This is the load bed of a toy dump truck. Its canopy also shelters the cab. Datum: hinge axis, with y to the tail and z up.

- Turns on a 6 mm pin between ears whose inner faces are at x ±47.
- Rests on a flat deck at z −22.
- Deck slots 4.2 mm wide, at x ±45, run from y −18 out through the tail. Below them, stop faces 27.5 to 43 mm from the axis, 35° ahead of plumb, must end the travel at 65°.
- A sprung ridge under the axis, 8 mm wide with its top at z −19.8, must hold the bed down and up.
- Wheels of 65 mm radius, at y −232 and −37, z −59, x ±59 to ±120, need 12 mm clearance.
- Cab: x −9 to 39, y −267 to −205, top z 58.
- Carries 65 N of dry sand, which must slide out when tipped.
- A hand gives 70 N at the front edge.
- Overall width 330 mm at most; top below z 136.
- 100,000 a year.

The bed must keep sand in on the move and shed it at 65°. I leave the tail open and let the floor rise 11° towards it; tipped, the floor falls at 54°.

PP takes knocks and suits one large moulding with 2.3 mm walls. Side slides form the outer channels and the 6.25 mm hinge holes. Five cross ribs and one along the middle stiffen the floor from below.

Two lugs, 4 mm thick at the root and tapering, enter the deck's slots. Each has a heel from 27 to 42 mm radius, set 30° behind plumb, so it meets its stop after 65°. A 70 N hand 270 mm from the hinge puts 70 × 270 / (2 × 34.5) = 274 N on each heel.

A central cam of 21.2 mm radius overlaps the ridge by 1.4 mm. The ridge lies before the cam when the bed is down and behind it when it is up.

The part in CadQuery (millimetres):

```python
"""Bed. The origin is on the ground under the front axle, so the hinge axis lies at y 232, z 124; y runs to the tail and z up."""

from math import acos, asin, cos, degrees, hypot, radians, sin, tan
import cadquery as cq

LEAST_DRAFT = 0.6
PLAY = 0.25
HALF = 57
DECK = 102
BED_WALL, BED_FRONT, BED_LIP, LIP_H, BED_BELT, FLOOR_RISE = 2.3, 59, 2.8, 3, 189, 11  # it stays over 12 from all four wheels
BED_SECTION = [(106.3, 118.5), (106.5, 126.4), (142.9, 135.5), (144.8, 243.3)]
CANOPY = [(103.2, -30), (144.7, 38)]
BROW, RIDGE, TOP_FALL, RIB_H = 215.1, 230.6, 6.3, 2.2
BROW_BEAD = [(-2, 0), (1.7, 0), (2.5, 1), (2.5, 2.2), (1.5, 2.9), (-2, 2.9)]
CANOPY_PAD = [(55, -26), (76.5, 41), (84, 54)]
CANOPY_RIBS = [[(68.5, -26), (81.5, -26), (103, 41), (110.5, 54), (96.5, 54), (89, 41)],
               [(95.5, -26), (103.2, -26), (119.7, 2), (130.3, 41), (137.3, 54), (124, 54), (116.5, 41)]]
GUSSETS = [(83.5, 134), (136.7, 141)]
BED_TAIL, TAIL_LEAN, SIDE_RIBS, FLOOR_RIBS, FLOOR_RIB_H = 283, 20, range(90, 241, 50), range(105, 226, 30), 14
HINGE = (232, 124)
TIP = 65
LUG_X = 45
LUG_T = 4
PIN_D = 6
LUG_R = 27
HEEL_R = 42
STOP_ANGLE = -35
CAM_R = 21.2
CAM_T = 3
CATCH = 1.4
CATCH_FLANK = 50


def both_sides(half):
    """A whole outline from its right half."""
    return half + [(-x, y) for x, y in reversed(half)]


def pad(low, points, depth, taper=0, inset=0):
    """Extrudes a polygon upward from a level."""
    outline = cq.Workplane("XY", origin=(0, 0, low)).polyline(points).close()
    if inset:
        outline = outline.offset2D(-inset, "intersection")
    return outline.extrude(depth, taper=taper)


def block(at, size, root, tip, taper=LEAST_DRAFT):
    """An upright block or rib that narrows from its root to its tip."""
    plane = cq.Plane(origin=(*at, root), xDir=(1, 0, 0), normal=(0, 0, 1 if tip > root else -1))
    return cq.Workplane(plane).rect(*size).extrude(abs(tip - root), taper=taper)


def slope(y, z, angle):
    """A plane that rises toward the tail."""
    return cq.Plane(origin=(0, y, z), xDir=(1, 0, 0), normal=(0, -sin(radians(angle)), cos(radians(angle))))


def over(plane, offset=0):
    """All the space over a plane, as a block larger than the part."""
    return cq.Workplane(plane).workplane(offset=offset).rect(1000, 1000).extrude(1000)


def from_hinge(r, angle):
    """A point seen from the side, so far from the hinge and turned from plumb toward the tail."""
    return HINGE[0] + r * sin(radians(angle)), HINGE[1] - r * cos(radians(angle))


def upright_plate(x, profile, root, tip, thick):
    """A drafted plate of one side profile, and its twin on the other side."""
    plate = profile.extrude(thick, both=True).translate((x, 0, 0))
    plate = plate.intersect(block((x, HINGE[0] / 2), (thick, 2 * HINGE[0]), root, tip))
    if x:
        plate = plate.mirror("YZ", union=True)
    return plate


def ridge():
    """The right half of the detent's ridge seen from the side, about the point under the hinge."""
    high = HINGE[1] - DECK - CAM_R + CATCH
    return [(0.3 + high / tan(radians(CATCH_FLANK)), 0), (0.3, high)]


def brow_plane():
    return slope(CANOPY[0][1] + 0.1, BED_BELT, 90 - LEAST_DRAFT)


def floor(y):
    return BED_SECTION[0][1] + (y - BED_FRONT) * tan(radians(FLOOR_RISE))


def tail_plane():
    return slope(BED_TAIL, floor(BED_TAIL), TAIL_LEAN - 90)


def bed_box(inset):
    """The load box, open above and behind, or with an inset its room."""
    points = both_sides([(x, z - 8 * tan(radians(FLOOR_RISE))) for x, z in BED_SECTION])
    section = cq.Workplane("XZ", origin=(0, BED_FRONT - 8, 0)).polyline(points).close()
    if inset:
        section = section.offset2D(-inset, "intersection")
    along = cq.Vector(0, cos(radians(FLOOR_RISE)), sin(radians(FLOOR_RISE))) * 270
    box = cq.Workplane(obj=cq.Solid.extrudeLinear(section.val(), [], along))
    return box.cut(over(slope(BED_FRONT, BED_SECTION[0][1], 92), -inset))


def under_roof(body, rise):
    """Cuts a body down to the bed's top line, raised by rise."""
    (_, front), (_, ridge) = CANOPY
    brow = degrees(acos((ridge - front) / hypot(ridge - front, RIDGE - BROW)))
    for angle in (brow, -TOP_FALL):
        body = body.cut(over(slope(ridge, RIDGE + rise, angle)))
    return body


def roofed(points, low, rise, inset=0, taper=0):
    return under_roof(pad(low, points, RIDGE + 5 - low, taper, inset), rise)


def canopy_ribs():
    return [both_sides(CANOPY_PAD), *CANOPY_RIBS, *[[(-x, y) for x, y in rib] for rib in CANOPY_RIBS]]


def canopy_plan(rear, lip=0):
    (x0, y0), (x1, y1) = CANOPY
    return both_sides([(x0 + lip / 4, y0), (x1 + lip, y1 - lip / 2), (x1 + lip, rear)])


def canopy_room():
    room = roofed(canopy_plan(BED_FRONT + 8), BED_BELT, -BED_WALL, BED_WALL, LEAST_DRAFT)
    for rib in canopy_ribs():
        room = room.union(roofed(rib, BROW - 10, RIB_H - BED_WALL, BED_WALL + 0.2))
    return room.cut(bed_box(0))


def runner_profile():
    """A foot for the deck, and a round lug with a step in its rim: the heel."""
    (y, z), heel, top = HINGE, STOP_ANGLE + TIP, BED_BELT
    fillet_r = 1.8
    turn = degrees(asin(fillet_r / (LUG_R + fillet_r)))
    return (
        cq.Workplane("YZ")
        .polyline([from_hinge(HEEL_R, 90), (y + HEEL_R + 0.5, top), (BED_FRONT + 1, top), (BED_FRONT + 7, DECK), (BED_FRONT + 22, DECK), (BED_FRONT + 30, from_hinge(LUG_R, -72)[1]), from_hinge(LUG_R, -72)])
        .threePointArc(from_hinge(LUG_R, 0), from_hinge(LUG_R, heel - turn))
        .tangentArcPoint(from_hinge((LUG_R + fillet_r) * cos(radians(turn)), heel), relative=False)
        .lineTo(*from_hinge(HEEL_R, heel))
        .threePointArc(from_hinge(HEEL_R, 60), from_hinge(HEEL_R, 90))
        .close()
    )


def cam_profile():
    """Its land presses the deck's sprung ridge down; the ridge lies before it when the bed is down and behind it when it is up."""
    (y, z), (_, (flat, high)) = HINGE, ridge()
    start = degrees(asin((flat + CATCH / tan(radians(CATCH_FLANK)) + 0.2) / CAM_R))
    end = degrees(asin(((z - DECK - high) * sin(radians(TIP)) - flat) / CAM_R))
    (front, low), (rear, _) = from_hinge(CAM_R, start), from_hinge(CAM_R, end)
    return (
        cq.Workplane("YZ")
        .polyline([from_hinge(CAM_R, end), (rear + 0.7, BED_BELT), (front - 30, BED_BELT), (front - 30, low + 30 * tan(radians(CATCH_FLANK))), (front, low)])
        .threePointArc(from_hinge(CAM_R, (start + end) / 2), from_hinge(CAM_R, end))
        .close()
    )


y, z = HINGE
keel = slope(BED_FRONT, BED_SECTION[0][1], FLOOR_RISE)
lips = canopy_plan(BED_TAIL, BED_LIP)

gussets = cq.Workplane()
for x, low in GUSSETS:
    ends = []
    for high, (width, depth) in ((low, (1.2, 1.5)), (RIDGE - 2, (3.2, 20))):
        back = BED_FRONT + 1 - (high - BED_SECTION[0][1]) * tan(radians(2))
        ends.append(cq.Workplane("XY", origin=(x, back - depth / 2, high)).rect(width, depth).val())
    gussets = gussets.union(cq.Workplane(obj=cq.Solid.makeLoft(ends, True)))
gussets = gussets.mirror("YZ", union=True)

# rest on the deck, carry the hinge, and rib the floor
floor_ribs = block((0, (FLOOR_RIBS[0] + FLOOR_RIBS[-1]) / 2), (2.1, FLOOR_RIBS[-1] - FLOOR_RIBS[0]), floor(FLOOR_RIBS[-1]) + 2, DECK)
for y_rib in FLOOR_RIBS:
    floor_ribs = floor_ribs.union(block((0, y_rib), (2 * LUG_X, 1.7), floor(y_rib) + 2, DECK))
floor_ribs = floor_ribs.intersect(over(keel, -FLOOR_RIB_H))
runners = (
    upright_plate(LUG_X, runner_profile(), floor(y + HEEL_R) + 2, z - HEEL_R, LUG_T)
    .union(upright_plate(0, cam_profile(), floor(y + CAM_R) + 2, DECK, CAM_T))
    .union(floor_ribs)
    .cut(over(keel, 1))
)

belt = pad(BED_BELT, lips, LIP_H).edges("not(|Z or |X)").fillet(1.1)

# stand at the brow's corners, from belt to rail
beads = pad(BED_BELT, [(CANOPY[0][0] + dx, CANOPY[0][1] + dy) for dx, dy in BROW_BEAD], RIDGE - BED_BELT)
beads = beads.mirror("YZ", union=True)

rail = (
    roofed(lips, BROW - 10, 0)
    .cut(roofed(lips, BROW - 10, -LIP_H))
    .edges("not(|Z or |X)")
    .fillet(1.1)
)

bed = (
    bed_box(0)
    .union(pad(BED_BELT, canopy_plan(BED_FRONT), RIDGE - BED_BELT))
    .union(belt)
    .union(beads)
)
for y_rib in SIDE_RIBS:
    bed = bed.union(block((0, y_rib), (2 * CANOPY[1][0] + 3, 1.6), BED_BELT + 1, RIDGE, 0))
bed = under_roof(bed, 0).union(rail)
for rib in canopy_ribs():
    bed = bed.union(roofed(rib, BROW - 10, RIB_H).edges("not(|Z or #Z)").chamfer(0.9))
bed = (
    bed.cut(over(brow_plane()))
    .cut(canopy_room())
    .cut(bed_box(BED_WALL))
    .union(gussets)
    .union(runners)
    .cut(over(tail_plane()))
    .cut(cq.Workplane("YZ", origin=(0, y, z)).circle((PIN_D + PLAY) / 2).extrude(HALF + 1, both=True))
)

result = bed
```
